- Lets fingers spin an M12 nut on and off the stud that joins an anti-sway bar's link to a truck's axle.
- Datum: the nut's outboard face. The nut is a plain steel weld nut, 19 mm across flats and 10 mm high, with a round pilot 14.7 mm across that stands 1.2 mm above the datum.
- The stud's tip comes through the nut to 6.5 mm above the datum, and a key is put into it from outboard.
- A spanner on the nut's hexagon does the final tightening, so this part carries finger force only.
- Gloved hands, mud, road salt.
- 2,000 a year.

Only finger force reaches this piece, so 2 mm DC01 sheet is enough, and it bends and welds easily. It is laser cut and bent, which needs no stamping die.

A 14.9 mm hole drops over the nut's pilot and centres the wing for welding. It also leaves the stud's tip open to the key. The flat middle is 23 by 21 mm with its corners cut off, and keeps 3 mm of metal beside the hole.

Two wings, 11 mm wide with rounded ends, bend up by 50° at 2 mm inside radius. They bend away from the nut, so the whole hexagon stays free for a spanner. They span about 39 mm, twice the nut's width, which gives the fingers leverage. Zinc plating comes after welding, so that it also covers the weld and the nut.

CAD program (CadQuery, mm):

```python
"""Wing."""

import math

import cadquery as cq

WING_T, WING_HOLE = 2, 14.9
WING_WAIST, WING_ROOT = (5, 10.5), (11.5, 5.5)  # corners of its flat middle
WING_ANGLE, WING_R, WING_LEG = 50, 2, 8


def wing_middle():
    (wx, wy), (rx, ry) = WING_WAIST, WING_ROOT
    return (
        cq.Workplane("XY")
        .polyline([(rx, -ry), (rx, ry), (wx, wy), (-wx, wy), (-rx, ry), (-rx, -ry), (-wx, -wy), (wx, -wy)])
        .close()
        .circle(WING_HOLE / 2)
        .extrude(WING_T)
    )


def wing_tip(straight=0):
    """One wing along x from its root, longer by the straight."""
    length = straight + WING_LEG
    return (
        cq.Sketch()
        .push([(length / 2, 0)])
        .rect(length, 2 * WING_ROOT[1])
        .reset()
        .vertices(">X")
        .fillet(WING_ROOT[1] - 1)
        .reset()
    )


bend_r = WING_T + WING_R
angle = math.radians(WING_ANGLE)
sin_a, cos_a = math.sin(angle), math.cos(angle)

bend = (
    cq.Workplane("YZ", origin=(WING_ROOT[0], 0, 0))
    .center(0, WING_T / 2)
    .rect(2 * WING_ROOT[1], WING_T)
    .revolve(WING_ANGLE, (0, bend_r - WING_T / 2, 0), (-1, bend_r - WING_T / 2, 0))
)
tip_plane = cq.Plane(
    origin=(WING_ROOT[0] + bend_r * sin_a, 0, bend_r * (1 - cos_a)),
    xDir=(cos_a, 0, sin_a),
    normal=(-sin_a, 0, cos_a),
)
tip = cq.Workplane(tip_plane).placeSketch(wing_tip()).extrude(WING_T)
side = bend.union(tip)

result = wing_middle().union(side).union(side.mirror("YZ"))
```
